- Tells a controller how fast a rotor turns and when it stands upright, by interrupting a light barrier.
- It sits on a shaft of 16 with a keyway 5 wide and 3 deep that runs out at the shaft's end. The keyway points up when the rotor is upright.
- A hub of 28 outside lies behind the disc and a washer of 24 in front; an end screw clamps all three.
- The light barrier comes from above. Its gap is 5 wide and spans radii from 27.6 to 35.6, where it is closed.
- Speeds: from a crawl to 1,800 rpm, 3,000 at most.
- Dry air behind a shaft seal. 80 discs a year.

The disc must be thin, flat and opaque, with accurate slots. Laser-cut 304 of 1 mm gives that without a tool, and leaves 2 mm on each side in the barrier's gap.

It is 66 mm across, 2.6 mm short of the gap's closed end. Thirty slots run in from the rim to a radius of 28 mm, nearly as deep as the barrier reaches. They give a pulse every 12 degrees, 900 a second at 1,800 rpm. Twenty-nine are 2 mm wide. The one in line with the keyway is 5 mm, and its longer pulse marks upright.

A tab of 4.8 mm in the 16.2 mm bore drops into the keyway. The disc can thus go on in only one position, and it doesn't rely on the clamping to keep its angle.

The part in CadQuery (millimetres):

```python
"""Speed disc."""

import cadquery as cq

TAIL_D = 16
CAM_KEY = (5, 25)
DISC_D = 66
DISC_T = 1
DISC_SLOTS = 30

disc = cq.Workplane("XY").circle(DISC_D / 2).circle(TAIL_D / 2 + 0.1).extrude(DISC_T)

key = (
    cq.Workplane("XY")
    .center(0, TAIL_D / 2)
    .rect(CAM_KEY[0] - 0.2, 5)
    .extrude(DISC_T)
)

slots = (
    cq.Workplane("XY")
    .polarArray(DISC_D / 2, 90, 360, DISC_SLOTS)
    .rect(10, 2)
    .extrude(DISC_T)
)

# the wide slot marks upright
wide_slot = cq.Workplane("XY").center(0, DISC_D / 2).rect(5, 10).extrude(DISC_T)

result = disc.union(key).cut(slots).cut(wide_slot)
```
